Two solenoid plungers face each other on one axis, and this part joins them and drives a lever between them. Datum: the axis, midway between the plungers. Each has a 12 mm neck from 6 to 18 mm out, with a 4 mm cross hole at 12 mm. The lever's 6 mm drive pin crosses the axis at right angles. As the lever swings, the pin rises and falls between 0.6 mm below and 1 mm above the axis. The whole moves 8.2 mm either way between coil frames 28.5 mm out. The lever's face is 8.3 mm to one side, and a bracket lies 13 mm below. It passes 185 N of pull and up to 480 N when the plungers stop. 3,000 a year, one per switch.

A channel of 1.2 mm S355 sheet straddles both necks, 12.2 mm wide inside. It is laser cut, bent over a mandrel and drilled through both sides in line, so the pins do not bind. Its outside is 7.3 mm from the axis, 1 mm clear of the lever.

The drive pin runs in an upright slot in each side, 6.2 mm wide and 9.3 mm high, which lets it rise and fall freely. It pushes on the slots' flat sides, and touches each along a line only 1.2 mm long. Shared by two sides, 480 N makes 200 N/mm, and by Hertz's formula a peak of about 1,570 MPa. S355 yields under such a line from about 600 MPa, so the sheet beds in. At three times its yield stress, 1,065 MPa, a strip 0.19 mm wide carries the load, and the 6 mm pin sinks in 1.5 µm to make it. That is little beside the slot's 0.2 mm of play. The sides reach 9.5 mm down, which keeps more than 4 mm of metal below the slot.

At 34 mm long it clears the coil frames by 3 mm at each end of the stroke. The roof is shorter, 24 mm, and folded up into a rib along its middle, which stiffens it between the two plungers.

The model, in CadQuery:

```python
"""Plunger link. A channel over both plungers' necks, with a rib along its roof."""

import math

import cadquery as cq

SHAFT_Z = 28
SOLENOID_Z = 49
PLUNGER_D = 15.8
PLUNGER_NECK_D = 12
PLUNGER_PIN = 12
PLUNGER_PIN_D = 4
DRIVE_R, DRIVE_PIN_D = 22, 6
CHANNEL_T, CHANNEL_FOOT, CHANNEL_EAVE, CHANNEL_RIDGE, CHANNEL_RIB_W = 1.2, -9.5, 8.5, 10.8, 6
CHANNEL_X, CHANNEL_L, CHANNEL_ROOF_L, CHANNEL_FOOT_L = (PLUNGER_NECK_D + 0.2 + CHANNEL_T) / 2, 34, 24, 14


def both_sides(*corners):
    """The corners of a right half, followed by their mirror images."""
    return [*corners, *[(-x, y) for x, y in corners[::-1] if x]]


def channel_block(offset):
    """The channel filled up to a skin at an offset from the sheet's middle line, with its bends rounded."""
    slope = math.atan2(CHANNEL_RIDGE - CHANNEL_EAVE, CHANNEL_RIB_W / 2)
    bend_r = 1.5 * CHANNEL_T
    corners = both_sides(
        (CHANNEL_X + offset, CHANNEL_FOOT),
        (CHANNEL_X + offset, CHANNEL_EAVE + offset),
        (CHANNEL_RIB_W / 2 + offset * math.tan(slope / 2), CHANNEL_EAVE + offset),
        (0, CHANNEL_RIDGE + offset / math.cos(slope)),
    )

    def at_rib_foot(edge):
        return abs(abs(edge.Center().x) - CHANNEL_RIB_W / 2) < 1

    return (
        cq.Workplane("XZ")
        .polyline(corners).close()
        .extrude(CHANNEL_L / 2, both=True)
        .edges("|Y").filter(lambda e: e.Center().z > 0 and not at_rib_foot(e))
        .fillet(bend_r + offset)
        .edges("|Y").filter(lambda e: e.Center().z > 0 and at_rib_foot(e))
        .fillet(bend_r - offset)
    )


def channel_side():
    """A side of the plunger link, with the slot for the lever's drive pin."""
    end, roof, pin, shoulder = CHANNEL_L / 2, CHANNEL_ROOF_L / 2, SHAFT_Z + DRIVE_R - SOLENOID_Z, PLUNGER_PIN_D
    rounded = [(CHANNEL_FOOT_L / 2, CHANNEL_FOOT, 3), (end, -shoulder, 2), (end, shoulder, 1), (roof, shoulder, 0.5)]
    corners = both_sides(*[(y, z) for y, z, _ in rounded], (roof, 2 * CHANNEL_RIDGE))
    side = cq.Workplane("YZ").polyline(corners).close().extrude(PLUNGER_D, both=True)
    for y, z, radius in rounded:
        side = (
            side.edges("|X")
            .filter(lambda e: math.hypot(abs(e.Center().y) - y, e.Center().z - z) < 0.01)
            .fillet(radius)
        )

    low, high, width = pin - 2.8, pin + 0.3, DRIVE_PIN_D + 0.2
    slot = (
        cq.Workplane("YZ")
        .center(0, (low + high) / 2)
        .slot2D(high - low + width, width, 90)
        .extrude(PLUNGER_D, both=True)
    )
    return side.cut(slot)


pin_holes = (
    cq.Workplane("YZ")
    .pushPoints([(-PLUNGER_PIN, 0), (PLUNGER_PIN, 0)])
    .circle(PLUNGER_PIN_D / 2)
    .extrude(PLUNGER_D, both=True)
)

link = (
    channel_block(CHANNEL_T / 2)
    .cut(channel_block(-CHANNEL_T / 2))
    .intersect(channel_side())
    .cut(pin_holes)
)

result = link
```
